A thumb-turned lock on the right side of a spray gun's trigger, seen from behind the gun. Origin: its M4 pivot screw, on the trigger's flat side face. Free points down; locked is a quarter turn on, pointing back.

- Locked, it must meet a round lug on the gun body, 7.2 mm in diameter, 19 mm behind the pivot and standing 2.5 mm above the trigger's face. The pivot may move no more than 1.6 mm towards the lug before contact.
- A hard squeeze pushes it on the lug with 216 N, which must not turn it aside.
- It carries a 2 mm steel ball that clicks into 1.5 mm holes, 6 mm below and 6 mm behind the pivot.
- A stop screw with a 3.8 mm head stands 7.5 mm above the pivot and limits both ends.
- Height under the pivot screw's head: 3.35 mm, including a 0.5 mm wave washer.
- Washed daily. 4,000 a year.

Everything lies in one plane, so this is a flat piece: 2.5 mm stainless 304, laser cut and tumbled. It is as thick as the lug is high, and leaves room for the washer and for the lift when the ball leaves its hole.

The tongue's end is an arc of 15 mm radius about the pivot. The lug's push therefore goes straight at the screw and has no lever to turn the lock. The gap is 19 - 15 - 3.6 = 0.4 mm. On the M4 screw the 216 N gives 216/(4 x 2.5) = 22 MPa.

Round the 4.2 mm pivot hole is an 8.5 mm radius hub. A curved notch in its rim, 4.2 mm wide on a 7.5 mm radius, spans 90 degrees, and its two ends are the stops. A notch only as wide as the stop screw's 3.8 mm head would leave its floor no clearance, and only the 0.1 mm of play round the pivot screw would keep the two from rubbing. The extra 0.4 mm gives 0.2 mm all round and lets the lock turn only 1.5 degrees further at each end.

The ball is pressed into a 1.95 mm drilled seat, 6 mm from the pivot under the tongue, until 0.3 mm stands out to click.

The part in CadQuery (millimetres):

```python
"""Trigger lock, drawn free: X points down, Y ahead along the gun, Z out from the trigger's face."""

from math import radians, cos, sin
import cadquery as cq

LOCK_T = 2.5
LOCK_L = 15
LOCK_HUB = 8.5
STOP_R = 7.5
STOP_HEAD = 3.8
STOP_SLOT = STOP_HEAD + 0.4  # clears the head by 0.2 all round
DETENT_R = 6
BALL_SEAT_D = 1.95
BALL_SEAT_DEPTH = 1.3


def arc_point(r, angle):
    return (r * cos(radians(angle)), r * sin(radians(angle)))


arm = (
    cq.Workplane("XY")
    .polyline([(0, -6.5), (LOCK_L + 1, -5), (LOCK_L + 1, 5), (0, 6.5)])
    .close()
    .extrude(LOCK_T)
    .intersect(cq.Workplane("XY").circle(LOCK_L).extrude(LOCK_T))
    .edges("|Z")
    .edges(cq.selectors.BoxSelector((10, -10, -1), (LOCK_L - 0.1, 10, LOCK_T + 1)))
    .fillet(1.5)
)

inner = STOP_R - STOP_SLOT / 2
outer = STOP_R + STOP_SLOT / 2
stop_slot = (
    cq.Workplane("XY")
    .moveTo(-outer, 0)
    .threePointArc(arc_point(outer, 225), (0, -outer))
    .threePointArc((STOP_SLOT / 2, -STOP_R), (0, -inner))
    .threePointArc(arc_point(inner, 225), (-inner, 0))
    .threePointArc((-STOP_R, STOP_SLOT / 2), (-outer, 0))
    .close()
    .extrude(LOCK_T)
)

ball_seat = (
    cq.Workplane("XZ", origin=(DETENT_R, 0, 0))
    .polyline([
        (0, 0),
        (BALL_SEAT_D / 2, 0),
        (BALL_SEAT_D / 2, BALL_SEAT_DEPTH),
        (0, BALL_SEAT_DEPTH + 0.3 * BALL_SEAT_D),
    ])
    .close()
    .revolve(360, (0, 0), (0, 1))
)

lock = (
    arm
    .union(cq.Workplane("XY").circle(LOCK_HUB).extrude(LOCK_T))
    .cut(stop_slot)
    .cut(cq.Workplane("XY").circle(2.1).extrude(LOCK_T))
    .cut(ball_seat)
)

result = lock
```
